When a compass is stood on its side, this piece hangs plumb and shows the slope on a scale that runs from 22.5 to 25.8 mm from its axis, its shortest strokes from 23.6 mm, and must stay visible round the reading. It is carried by a brass bush, 2.03 mm across and 1.8 mm long, that turns on a 1.17 mm steel journal, and it must stick by less than half a degree when oiled. It swings 90 degrees either way in a well of 28.5 mm radius, between a flange 0.4 mm above the scale, with a socket 2.3 mm across and 0.8 mm deep for the bush's lower end, and a collar 1.5 mm above the scale; beside one end of the swing stand two lugs of 2.3 mm radius, their centres 8.3 and 5.2 mm from the 90 degree line, at 18.9 and 5.6 mm along it. It must be non-magnetic; yearly need, 2,000.

Friction at the journal has to be beaten by weight far out. The piece is an open frame on a 2 mm stem, with a solid bar from 26 to 28 mm as its bob. With the bush, its centre of gravity is about 15 mm from the axis, so at 0.15 friction it sticks within 0.15 x 0.6 / 15 = 0.006 rad, or 0.34 degree.

The pointer grows inwards from the bob to a tip at 24.2 mm, over the strokes, and the frame's opening shows the scale on both sides of it. The frame is 10.2 mm wide, which passes the outer lug, and the slim stem passes the inner one. The bob clears the well by 0.5 mm.

It is laser cut from 0.8 mm brass C260, heavy and non-magnetic, and painted black. The 0.9 mm side bars are no thinner than the sheet. A 4 mm eye leaves 1 mm of metal round the 2 mm hole, into which the bush is pressed. The laser's scatter of about 0.05 mm would swallow the 0.03 mm press, so the hole is cut small and reamed to 2 mm after painting. The press closes the bush's bore a little, so that is reamed again before it is oiled.

The part in CadQuery (millimetres):

```python
"""Pendulum."""

import cadquery as cq

BUSH_D = 2
STEM_W = 2
FRAME_AT = 23
FRAME_W = 10.2
FRAME_BAR = 0.9
POINTER_R = 24.2
POINTER_W = 2
PENDULUM_T, EYE_D, BOB_IN, BOB_OUT = 0.8, 4, 26, 28


def bob(width, end):
    """Slot from FRAME_AT outwards, ended by an arc about the pivot."""
    disc = cq.Workplane("XY").circle(end).extrude(PENDULUM_T)
    return (
        cq.Workplane("XY")
        .center(1.5 * FRAME_AT, 0)
        .slot2D(FRAME_AT + width, width)
        .extrude(PENDULUM_T)
        .intersect(disc)
    )


frame = bob(FRAME_W, BOB_OUT).cut(bob(FRAME_W - 2 * FRAME_BAR, BOB_IN))
stem = cq.Workplane("XY").box(
    FRAME_AT - FRAME_W / 2 + FRAME_BAR / 2, STEM_W, PENDULUM_T, centered=(False, True, False)
)
eye = cq.Workplane("XY").circle(EYE_D / 2).extrude(PENDULUM_T)

# The pointer's base runs on into the frame bar
pointer = (
    cq.Workplane("XY")
    .polyline([(POINTER_R, 0), (BOB_IN, -POINTER_W / 2), (BOB_IN + 1, 0), (BOB_IN, POINTER_W / 2)])
    .close()
    .extrude(PENDULUM_T)
)

result = (
    frame.union(stem)
    .union(eye)
    .edges("|Z")
    .filter(lambda e: abs(abs(e.Center().y) - STEM_W / 2) < 0.001)
    .fillet(2)
    .union(pointer)
    .faces(">Z")
    .workplane(origin=(0, 0, 0))
    .hole(BUSH_D)
)
```
